- Holds the two connections for a robot's tool where they leave the arm: a 12-pole panel socket (thread M16x1.5, hexagon 19) and a 6 mm air fitting (thread M14x1, hexagon 17). Both reach 20 mm back from their hexagons.
- Seat: a flat face on an aluminium casting, 66 mm across, with a 44 mm opening in its middle.
- Assembly: the lines inside are short. They have to be plugged on before the plate closes the opening.
- Loads: a hand plugging and unplugging; the tool's conduit may tug.
- Surroundings: paper dust; the arm is painted.
- Quantity: 300 a year.

A loose plate answers the short lines: both fittings are plugged on in the open, then the plate is screwed over the hole. It is a 62 mm disc of 6061-T6, 6 mm thick, laser-cut, then drilled and tapped.

Both fittings screw straight into the plate, so no nuts have to be reached from behind. Six millimetres gives four turns of the M16x1.5 thread and six of the M14x1, enough for hand loads.

The two threads lie 23 mm apart. Their hexagons need 20.8 mm corner to corner, so each can be turned with the other in place. Placed 11 and 12 mm either side of the middle, both bodies stay 3 mm inside the 44 mm opening. Two M4 screws on a 53 mm circle, across the line of the fittings, just clear the opening's edge and keep their heads on the plate.

The part in CadQuery (millimetres):

```python
"""Socket plate."""

import cadquery as cq

CLEARANCE = {3: 3.4, 4: 4.5, 5: 5.5, 6: 6.6, 8: 9, 10: 11, 12: 13.5, 14: 15.5, 16: 17.5, 20: 22}  # ISO 273

SOCKET_PLATE = 62
SOCKET_PLATE_THICK = 6

plate = cq.Workplane("XY").circle(SOCKET_PLATE / 2).extrude(SOCKET_PLATE_THICK)

# Threads are plain at the major diameter.
socket = cq.Workplane("XY").center(0, -11).circle(16 / 2).extrude(SOCKET_PLATE_THICK)  # M16 x 1.5
air = cq.Workplane("XY").center(0, 12).circle(14 / 2).extrude(SOCKET_PLATE_THICK)  # M14 x 1
housing = (
    cq.Workplane("XY")
    .pushPoints([(53 / 2, 0), (-53 / 2, 0)])
    .circle(CLEARANCE[4] / 2)
    .extrude(SOCKET_PLATE_THICK)
)

result = plate.cut(socket).cut(air).cut(housing)
```
